Where a 212 mm hexagonal tube slides out of a 254 mm one (both across the flats), an open gap runs all round; this part closes it from below against fingers and dirt, in plain view above a patient. On three alternate flats the inner tube carries guide bars 24 mm wide whose outer faces lie 115 mm from the column's axis. The outer tube's end has an M5 thread behind each of the other three flats, 119 mm from the axis and 42 mm to one side of the flat's middle: clockwise, seen from below. Nothing may touch the sliding tube, and the part carries only its own weight. Yearly need: 400.

A flat closed ring does the job, slid up from below with the column run out. It is 4 mm aluminium sheet, cut by laser and painted. That is thick enough to sink the M5 heads, which take 2.9 mm, so the underside stays smooth.

The outline is a hexagon 256 mm across the flats, 1 mm proud of the outer tube on each side, so the tube's cut edge is covered. The opening follows the sliding tube with a gap of 1.5 mm. At the three guide bars it steps out to 116.5 mm from the axis and is 30 mm wide, which leaves 1.5 mm in front of each bar and 3 mm beside it. Even there the ring is 11.5 mm wide.

Three screws are enough for a part without load. The six outer corners are whole, and rounded to 9 mm. They reach 146.4 mm from the axis and the tube's own corners 145.4 mm, so a notch 2.8 mm deep would leave up to 1.8 mm of the tube's cut edge bare, in plain view, and nothing needs one.

The model, in FreeCAD:

```python
"""Collar 1."""

import math
import FreeCAD as App
import Part
from FreeCAD import Vector


def pm(*values):
    """Each value to both sides."""
    return tuple(s * v for v in values for s in (-1, 1))


UP = Vector(0, 0, 1)
DOWN = Vector(0, 0, -1)
CLEAR = {3: 3.4, 4: 4.5, 5: 5.5, 6: 6.6, 8: 9, 10: 11, 12: 13.5, 16: 17.5}  # ISO 273, medium
SINK = 2.24  # head of an ISO 10642 screw, in diameters
SECTIONS = (254, 212, 170, 128, 76)  # across the flats
SECTION_STEP = 21
THIRDS = [App.Rotation(UP, a) for a in (0, 120, 240)]
BAR_T = 6
BAR_PAD = 3
COLLAR_T = 4


def shape(corners, z):
    """A face at height z through corners (u, v) or (u, v, radius)."""
    marks, edges = [], []
    for k, corner in enumerate(corners):
        here = Vector(corner[0], corner[1], z)
        before, after = corners[k - 1], corners[(k + 1) % len(corners)]
        r = corner[2] if len(corner) > 2 else 0
        if r:
            a = (Vector(before[0], before[1], z) - here).normalize()
            b = (Vector(after[0], after[1], z) - here).normalize()
            half = a.getAngle(b) / 2
            middle = (a + b).normalize()
            marks.append([here + a * (r / math.tan(half)),
                          here + middle * (r / math.sin(half) - r),
                          here + b * (r / math.tan(half))])
        else:
            marks.append([here])
    for mark, after in zip(marks, marks[1:] + marks[:1]):
        if len(mark) == 3:
            edges.append(Part.Arc(*mark).toShape())
        edges.append(Part.LineSegment(mark[-1], after[0]).toShape())
    return Part.Face(Part.Wire(edges))


def prism(corners, start, end):
    return shape(corners, start).extrude(UP * (end - start))


def sunk(points, out, m, depth):
    head, shank = SINK * m / 2, CLEAR[m] / 2
    sink = head - shank
    tools = []
    for p in points:
        cone = Part.makeCone(head, shank, sink, p, -out)
        hole = Part.makeCylinder(shank, depth - sink, p - out * sink, -out)
        tools.append(cone.fuse(hole))
    return tools


def hexagon(across, r=0):
    radius = across / math.cos(math.pi / 6) / 2
    return [(radius * math.cos(math.radians(a)), radius * math.sin(math.radians(a)), r) for a in range(0, 360, 60)]


def ports(across, z):
    """Screw ports in the three flats of a column section that carry no guides."""
    return [third.multVec(Vector(x, across / 2 - 8, z)) for third in THIRDS for x in pm(round(across / 6))]


def bar_seat(n):
    """From the axis to the pads that carry the guide bars of section n; the top section has none."""
    return SECTIONS[0] / 2 - n * SECTION_STEP + BAR_PAD * bool(n)


def thrice(corners):
    turned = []
    for third in THIRDS:
        for c in corners:
            p = third.multVec(Vector(c[0], c[1], 0))
            turned.append((p.x, p.y, *c[2:]))
    return turned


def ribbed_hexagon(across, r, guide_flat=()):
    """A hexagon with further corners on its guide flats (drawn on -v)."""
    half, flat = across / 2 * math.tan(math.pi / 6), across / 2
    return thrice([(-half, -flat, r), *guide_flat, (half, -flat, r)])


n = 0

flat, bar = SECTIONS[n + 1] / 2 + 1.5, bar_seat(n + 1) + BAR_T + 1.5
ring = prism(hexagon(SECTIONS[n] + 2, 9), -COLLAR_T, 0)
ring = ring.cut(prism(ribbed_hexagon(2 * flat, 6, [(-15, -flat), (-15, -bar, 1), (15, -bar, 1), (15, -flat)]), -COLLAR_T, 0))
for screw in sunk(ports(SECTIONS[n], -COLLAR_T)[::2], DOWN, 5, COLLAR_T):
    ring = ring.cut(screw)

result = ring.removeSplitter()
Part.show(result)
```
